Cups and rods lie on two rubber-covered rollers and are turned under a laser. This is the core of one of them.

- Datum: mid-length, x = 0.
- Bearings: bore 5 mm, 2.5 mm wide, inner ring 6 mm outside; outer sides at x = ±117.
- Drive, at the left: a pulley 16 mm long with its hub, bore 5 mm, belt middle at x = -106 and 4.5 mm from the pulley's outer side. A 4 mm spacer fills the gap to the bearing.
- Grip: rubber tube, 10 mm bore, 13 mm outside, bonded on. It should reach from the pulley to x = 107.
- The frame must not squeeze the bearings endways.
- Load: up to 15 N from the work at mid-length, 22 N of belt pull, 0.14 N m.
- Speed: 250 turns a minute.
- 4,000 a year.

The rubber tube sets the body at 10 mm. In aluminium, 15 N at the middle bends it 15 x 231.5³ / (48 x 69,000 x 491) = 0.11 mm, which a rubber sleeve hides. Steel would bend less, but weigh three times as much.

At the left a 5 mm journal, 22.5 mm long, takes pulley, spacer and bearing in a row against the body's shoulder at x = -94.5. That shoulder is the weakest place: work and belt together make about 350 N mm, or 29 MPa.

At the right the body ends at x = 107. A 6 mm collar goes on to the bearing and can touch only its inner ring. It stops 0.4 mm short, so tightening the frame can't load the bearings.

The roller is turned from bright bar and is 234 mm long. Chamfers of 0.3 and 0.4 mm help bearings and tube on. Black anodising keeps reflections down.

The part in build123d (millimetres):

```python
"""Front roller. It is drawn along z: z here is the brief's x, from the same datum."""

from build123d import *

PULLEY_TEETH, ROLLER_TEETH = 16, 20
PULLEY_FACE = 9
PULLEY_HUB = {PULLEY_TEETH: 6, ROLLER_TEETH: 7}
SHAFT_D = 5
FRAME_IN = 117
PLATE_T = 4
FRAME_OUT = FRAME_IN + PLATE_T
ROLLER_END = 107
ROLLER_CORE_D = 10  # under its rubber sleeve
ROLLER_BEARING = dict(bore=5, race=6, shield=7.2, outer=8, width=2.5, flange=9.2, flange_t=0.6)  # MF85
END_PLAY = 0.4  # of each roller, so that the frame can't squeeze its bearings
ROLLER_BELT_X = -106


def turned(points):
    """Revolves a half section of (radius, z) points about z."""
    with BuildSketch(Plane.XZ) as section:
        Polygon(*points, align=None)
    return revolve(section.sketch, Axis.Z, mode=Mode.PRIVATE)


def solid_of(profile):
    """The solid of a turned profile of (radius, z) points."""
    return turned([(0, profile[0][1]), *profile, (0, profile[-1][1])])


ROLLER_START = ROLLER_BELT_X + PULLEY_FACE / 2 + PULLEY_HUB[ROLLER_TEETH]
BEARING_FACES = [outside - ROLLER_BEARING["width"] for outside in (FRAME_IN, FRAME_OUT)]  # inner faces: front roller, rear roller


def roller_profile(face):
    """The long journal takes the pulley; face: the inner face of the bearing at the other end."""
    r, collar, journal, end = ROLLER_CORE_D / 2, ROLLER_BEARING["race"] / 2, SHAFT_D / 2, face + ROLLER_BEARING["width"]
    return [(journal - 0.3, -end), (journal, 0.3 - end), (journal, ROLLER_START), (r - 0.4, ROLLER_START), (r, ROLLER_START + 0.4), (r, ROLLER_END - 0.4), (r - 0.4, ROLLER_END),
            (collar, ROLLER_END), (collar, face - END_PLAY), (journal, face - END_PLAY), (journal, end - 0.3), (journal - 0.3, end)]


with BuildPart() as roller:
    add(solid_of(roller_profile(BEARING_FACES[0])))

result = roller.part
```
